Each jaw of a 600 V busway plug-in unit is clamped by a bolt between two steel plates. A cap must insulate this joint from its neighbours. With three jaws a unit, we need 4,500 a year.

Zero is the jaw's middle, where it leaves an insulating block.

- Jaw: 32 × 13.4 mm, 83 mm long. The cap slides on from the tip and leaves at least the last 25 mm bare.
- Plates: 32 mm wide, 36 mm long, centred 34 mm out. Plates, washer and bolt tip stay within 15.1 mm above and below the jaw's middle.
- The bolt's insulated head, 30 mm in diameter, enters from above at 34 mm, once the cap is on.
- The lower plate is the nut and must not turn at 5 N m.
- Another jaw lies 40 mm below, upside down, its bolt tip 10 mm from this one.
- Room: 20 mm below, 24 mm to each side.
- Live parts of two phases need 25.4 mm of air, or insulation between them that withstands 2,200 V.

Two bolt tips only 10 mm apart fall short of the 25.4 mm of air, so solid insulation has to stand between them. Each cap puts a 3 mm floor under its own tip, which makes two walls between the phases.

The cap is a box, 44 × 38 × 56 mm, open toward the block. It is compression moulded in BMC, which insulates and keeps its shape beside warm copper. One degree of draft lets it off the core.

The draft also narrows the inside from 34.6 mm to 32.8 mm at the plates' far end. There the 32 mm nut plate soon meets the side walls and cannot turn. At 5 N m its corners, some 30 mm apart, press with 5 / 0.03 = 170 N, which the 4.7 mm side walls bear.

The end wall has an opening of 32.3 × 13.7 mm, just enough for the jaw. The bolt's 30 mm head closes the 30.6 mm hole in the top.

CAD program (FreeCAD, mm):

```python
"""Jaw cap."""

import math

import FreeCAD as App
import Part
from FreeCAD import Vector

UP = Vector(0, 0, 1)
STRIP = 3.42
BAR = 6.35
DRAFT = 1
PLAY = 0.3
JAW_W = 32
JAW_BOLT_Y = -76
SOLDER = 0.1
JAW_HALF = BAR / 2 + SOLDER + STRIP
BLOCK_Y = -42
CAP_W, CAP_H, CAP_L, CAP_WALL = 44, 38, 56, 3
BOSS_D = 30


def rectangle(w, h, y):
    """Rectangular wire across the y axis."""
    x, z = w / 2, h / 2
    return Part.makePolygon([
        Vector(-x, y, -z), Vector(x, y, -z), Vector(x, y, z),
        Vector(-x, y, z), Vector(-x, y, -z),
    ])


def rounded_rectangle(w, h, r, y):
    """Rectangular wire across the y axis, with corners of radius r."""
    x, z = w / 2, h / 2
    k = r * (1 - math.sqrt(0.5))
    # Each side's end, the middle of the corner after it, the next side's start
    corners = [
        (Vector(x - r, y, -z), Vector(x - k, y, -z + k), Vector(x, y, -z + r)),
        (Vector(x, y, z - r), Vector(x - k, y, z - k), Vector(x - r, y, z)),
        (Vector(-x + r, y, z), Vector(-x + k, y, z - k), Vector(-x, y, z - r)),
        (Vector(-x, y, -z + r), Vector(-x + k, y, -z + k), Vector(-x + r, y, -z)),
    ]
    edges = []
    start = corners[-1][2]
    for a, middle, b in corners:
        edges.append(Part.LineSegment(start, a).toShape())
        edges.append(Part.Arc(a, middle, b).toShape())
        start = b
    return Part.Wire(edges)


def holes(shape, way, d, points, reach=8):
    """Round holes in the shape, to both sides of each point."""
    for point in points:
        base = Vector(point) - way * reach
        shape = shape.cut(Part.makeCylinder(d / 2, 2 * reach, base, way))
    return shape


# Outside, narrowing towards the jaw end
inset = CAP_L * math.tan(math.radians(DRAFT))
cap = Part.makeLoft([
    rectangle(CAP_W, CAP_H, 0),
    rectangle(CAP_W - 2 * inset, CAP_H - 2 * inset, -CAP_L),
], True, True)
end_edges = [
    e for e in cap.Edges
    if abs(e.CenterOfMass.y + CAP_L) < 0.01 and abs(e.CenterOfMass.z) < 0.01
]
cap = cap.makeChamfer(4, end_edges)

# Cavity
depth = CAP_L - CAP_WALL
inset = depth * math.tan(math.radians(DRAFT))
cavity_w, cavity_h = JAW_W + 2.6, CAP_H - 2 * CAP_WALL
cavity = Part.makeLoft([
    rounded_rectangle(cavity_w, cavity_h, 1.5, 0),
    rounded_rectangle(cavity_w - 2 * inset, cavity_h - 2 * inset, 1.5 - inset, -depth),
], True, True)
cap = cap.cut(cavity)

# Opening for the jaw
slot_w, slot_h = JAW_W + PLAY, 2 * JAW_HALF + PLAY
cap = cap.cut(Part.makeBox(slot_w, CAP_WALL, slot_h, Vector(-slot_w / 2, -CAP_L, -slot_h / 2)))

cap = holes(cap, UP, BOSS_D + 2 * PLAY, [(0, JAW_BOLT_Y - BLOCK_Y, CAP_H / 2)])

result = cap.removeSplitter()
Part.show(result)
```
